The upper half of a rover's body closes a 284 x 176 mm tray, ends 117 wide, against dust and carries 5.5 kg when a lander grips it. From the seam's middle (x, y), the tray has M3 at ±50.5, ±102 and 3 mm dowels at 51, ±134.5, standing 4 high. On top, 14 up, legs take M5 at ±33.75, ±125 and the lander at ±33.75, y 0 and ±91. A solar panel's hinges take M3 in both sides at y 0 and ±24.5, 7.5 up, and its hold-down takes M3 on top at -77, -40 and -77, -67.5. A 144 x 190 board hangs with its upper face 4 up, on M3 at x 0 and ±67, y ±90; ±67, -16.5; -7, 6; and 7, -18. Its chips at ±33.75, ±62; 0, 34; and -45, 24 need cooling. Finished harnesses leave each end at x ±19, 5.5 up, through 6 mm grommets, beside a 25 wide camera. An M8 antenna stud stands at 22.5, -110.5. Five a year.

The chips have no air flow, so the lid has to be their radiator as well as the cover. That asks for solid aluminium from the board's back, behind each chip, to the outside: 6061 plate, hollowed from below to 3 mm walls and a 3 mm top, with 15 mm round bosses left over the six hot spots. They end 0.85 mm above the board, which squeezes a 1 mm thermal pad.

The lander's threads are 7.5 mm deep in bosses 9.15 mm thick, and the side wall is 9 mm thick behind the hinge holes, which are 7 deep. Both sets stay blind to dust. The legs' M5 holes are 10.5 deep in longer bosses. The board's ten M3 holes go right through the top, so their screws go in with thread locker, which seals them.

Each grommet's hole opens to the seam by a 3 mm slit, so a harness with its plugs on can be laid in. The lid's screw heads are sunk 4 mm. Tapped holes have a 0.3 mm chamfer at their outer mouths.

The part in FreeCAD (millimetres):

```python
"""Lid."""

import math
import FreeCAD as App
import Part
from FreeCAD import Vector

CLEAR = {2: 2.4, 3: 3.4, 4: 4.5, 5: 5.5}
CORNER_R = 3.2  # milled inside corners
BOX_L, BOX_W = 284, 176
NOSE_W = 117  # across the stepped-in ends
SHOULDER_Y = 100  # where the sides turn in
SHOULDER_ANGLE = 30
SHOULDER_R, STEP_R, NOSE_R = 8, 8, 10
EDGE_R = 2
WALL = 3
LID_H, LID_T = 14, 3
BOSS_D, SMALL_BOSS_D = 10, 8
LID_SCREWS = [(sx * 50.5, sy * 102) for sx in (-1, 1) for sy in (-1, 1)]
LID_SCREW_SINK = 4
LID_SCREW_BORE = 6.5
DOWELS = [(51, s * 134.5) for s in (-1, 1)]  # both on one side, so that the lid goes on one way only
DOWEL_L = 8
DOWEL_SLIP = 3.1
DOWEL_BLOCK = (46, 129.5)
TAB_X, TAB_Y = 33.75, 125  # the legs' screws
TAB_SCREWS = [(sx * TAB_X, sy * TAB_Y) for sx in (-1, 1) for sy in (-1, 1)]
LANDER_HOLES = [(sx * TAB_X, y) for sx in (-1, 1) for y in (-91, 0, 91)]  # M5, by which the lander holds the rover
LANDER_DEPTH, TAB_DEPTH, TAB_BOSS_Z = 7.5, 10.5, 2
PANEL_HOLES = [(-77, -40), (-77, -67.5)]  # M3, for the solar panel's hold-down
HINGE_HOLES, HINGE_Z = (-24.5, 0, 24.5), 7.5  # M3 in both sides, for the solar panel's hinge
EDGE_BREAK = 0.3  # at 45 degrees, round the mouth of each tapped hole in the lid
HINGE_PAD, PANEL_PAD, PAD_REACH, PAD_RUN_OUT, BLIND_DEPTH = 9, 15, 3, 6, 7  # thick walls keep both sets of holes blind against dust
GROMMET_X = 19
GROMMET_Z = 5.5
GROMMET_HOLE = 6
SLIT_W, SLIT_H = 3, 3.2  # a finished harness is laid into its grommet's hole from the seam
SOCKET_HOLE = 8.2
BOARD_Z = 4
BOARD_SCREWS = [(x, sy * 90) for x in (-67, 0, 67) for sy in (-1, 1)] + [(-67, -16.5), (67, -16.5), (-7, 6), (7, -18)]
BOARD_POSTS = [(67, sy * 41) for sy in (-1, 1)]  # they back the board where plugs are pushed in
DRIVER_SPOTS = [(sx * TAB_X, sy * 62) for sx in (-1, 1) for sy in (-1, 1)]
PROCESSOR_SPOT, CONVERTER_SPOT = (0, 34), (-45, 24)
HOT_SPOTS = [*DRIVER_SPOTS, PROCESSOR_SPOT, CONVERTER_SPOT]
PAD_D = 14
PAD_GAP = 0.85
MOUNT_W = 25
POST_AT = (22.5, -110.5)


def tan(angle):
    return math.tan(math.radians(angle))


def rounded(points):
    """A face through (x, y, corner radius) points."""
    corners = []
    for i, (x, y, r) in enumerate(points):
        corner = Vector(x, y, 0)
        before = (Vector(*points[i - 1][:2], 0) - corner).normalize()
        after = (Vector(*points[(i + 1) % len(points)][:2], 0) - corner).normalize()
        half_angle = before.getAngle(after) / 2
        reach = r / math.tan(half_angle)
        middle = corner + (before + after).normalize() * (r / math.sin(half_angle) - r)
        corners.append((corner + before * reach, middle, corner + after * reach))
    edges = []
    for i, (start, middle, end) in enumerate(corners):
        edges.append(Part.LineSegment(corners[i - 1][2], start).toShape())
        edges.append(Part.Arc(start, middle, end).toShape())
    return Part.Face(Part.Wire(edges))


def both_sides(half):
    """A half outline at +x, closed by its mirror image."""
    return [*half, *[(-p[0], *p[1:]) for p in reversed(half) if p[0]]]


def four_corners(quarter):
    """A quarter outline, running from +x toward +y, closed by its mirror images."""
    upper = both_sides(quarter)
    return [*upper, *[(p[0], -p[1], *p[2:]) for p in reversed(upper)]]


def box_quarter(inset):
    """A quarter of the box's outline, inset from its outer face."""
    x, nose, end = BOX_W / 2 - inset, NOSE_W / 2 - inset, BOX_L / 2 - inset
    y = SHOULDER_Y - inset * tan((90 - SHOULDER_ANGLE) / 2)
    return [(x, y, SHOULDER_R - inset), (nose, y + (x - nose) * tan(SHOULDER_ANGLE), STEP_R + inset), (nose, end, NOSE_R - inset)]


def box_outline(inset=0):
    return rounded(four_corners(box_quarter(inset)))


def wall_pads(pads):
    """The corners of a thick stretch of the +x wall, in steps of (from y, to y, thickness)."""
    wall, crown = BOX_W / 2 - WALL, [(BOX_W / 2 - thickness, y, CORNER_R) for *ends, thickness in pads for y in ends]
    return [(wall, crown[0][1] - PAD_RUN_OUT, CORNER_R), *crown, (wall, crown[-1][1] + PAD_RUN_OUT, CORNER_R)] if pads else []


def box_room(left_pads=(), right_pads=()):
    """The room inside the walls, with a block for a dowel in each corner of the ends."""
    shoulder, step, (nose, end, _) = box_quarter(WALL)
    x, y = DOWEL_BLOCK
    points = four_corners([shoulder, step, (nose, y, CORNER_R), (x, y, 4), (x, end, CORNER_R)])
    half = len(points) // 2
    return rounded([*points[:half], *[(-x, y, r) for x, y, r in reversed(wall_pads(right_pads))], *points[half:], *wall_pads(left_pads)])


def tapped_hole(mouth, inward, d, depth):
    """A blind hole and the broken edge round its mouth."""
    return [
        Part.makeCylinder(d / 2, depth, mouth, inward),
        Part.makeCone(d / 2 + EDGE_BREAK, d / 2, EDGE_BREAK, mouth, inward),
    ]


ceiling, hinge_pad = LID_H - LID_T, (HINGE_HOLES[0] - PAD_REACH, HINGE_HOLES[-1] + PAD_REACH, HINGE_PAD)
panel_pad = (PANEL_HOLES[1][1] - PAD_REACH, PANEL_HOLES[0][1] + PAD_REACH, PANEL_PAD)

lid = box_outline().extrude(Vector(0, 0, LID_H))
lid = lid.makeFillet(EDGE_R, [e for e in lid.Edges if e.CenterOfMass.z > LID_H - 0.01])
lid = lid.cut(box_room([hinge_pad], [panel_pad, hinge_pad]).extrude(Vector(0, 0, ceiling)))
notch_w = MOUNT_W + 0.2
lid = lid.cut(Part.makeBox(notch_w, BOX_L, ceiling, Vector(-notch_w / 2, -BOX_L / 2, 0)))  # the cameras' notches

bosses = []
for places, diameter, foot in (
    (LID_SCREWS, BOSS_D, 0),
    (TAB_SCREWS, BOSS_D, TAB_BOSS_Z),
    (BOARD_SCREWS + BOARD_POSTS, SMALL_BOSS_D, BOARD_Z),
    (LANDER_HOLES, BOSS_D, BOARD_Z + PAD_GAP),
    (HOT_SPOTS, PAD_D + 1, BOARD_Z + PAD_GAP),
):
    for x, y in places:
        bosses.append(Part.makeCylinder(diameter / 2, ceiling - foot, Vector(x, y, foot)))
lid = lid.multiFuse(bosses).removeSplitter()

holes = []
for x, y in LID_SCREWS:
    holes.append(Part.makeCylinder(CLEAR[3] / 2, LID_H + 2, Vector(x, y, -1)))
    holes.append(Part.makeCylinder(LID_SCREW_BORE / 2, LID_SCREW_SINK + 1, Vector(x, y, LID_H - LID_SCREW_SINK)))
for places, d, depth in ((TAB_SCREWS, 5, TAB_DEPTH), (LANDER_HOLES, 5, LANDER_DEPTH), (BOARD_SCREWS, 3, LID_H), (PANEL_HOLES, 3, BLIND_DEPTH)):
    for x, y in places:
        holes += tapped_hole(Vector(x, y, LID_H), Vector(0, 0, -1), d, depth)
holes.append(Part.makeCylinder(SOCKET_HOLE / 2, LID_H + 2, Vector(*POST_AT, -1)))
for x, y in DOWELS:
    holes.append(Part.makeCylinder(DOWEL_SLIP / 2, DOWEL_L / 2 + 1, Vector(x, y, 0)))
for side in (-1, 1):
    for y in HINGE_HOLES:
        holes += tapped_hole(Vector(side * BOX_W / 2, y, HINGE_Z), Vector(-side, 0, 0), 3, BLIND_DEPTH)
lid = lid.cut(holes)

grommets = []
through = 2 * WALL + 2
for x, y in [(sx * GROMMET_X, sy * BOX_L / 2) for sx in (-1, 1) for sy in (-1, 1)]:
    grommets.append(Part.makeBox(SLIT_W, through, SLIT_H, Vector(x - SLIT_W / 2, y - through / 2, 0)))
    grommets.append(Part.makeCylinder(GROMMET_HOLE / 2, through, Vector(x, y - through / 2, GROMMET_Z), Vector(0, 1, 0)))
lid = lid.cut(grommets).removeSplitter()

result = lid
Part.show(result)
```
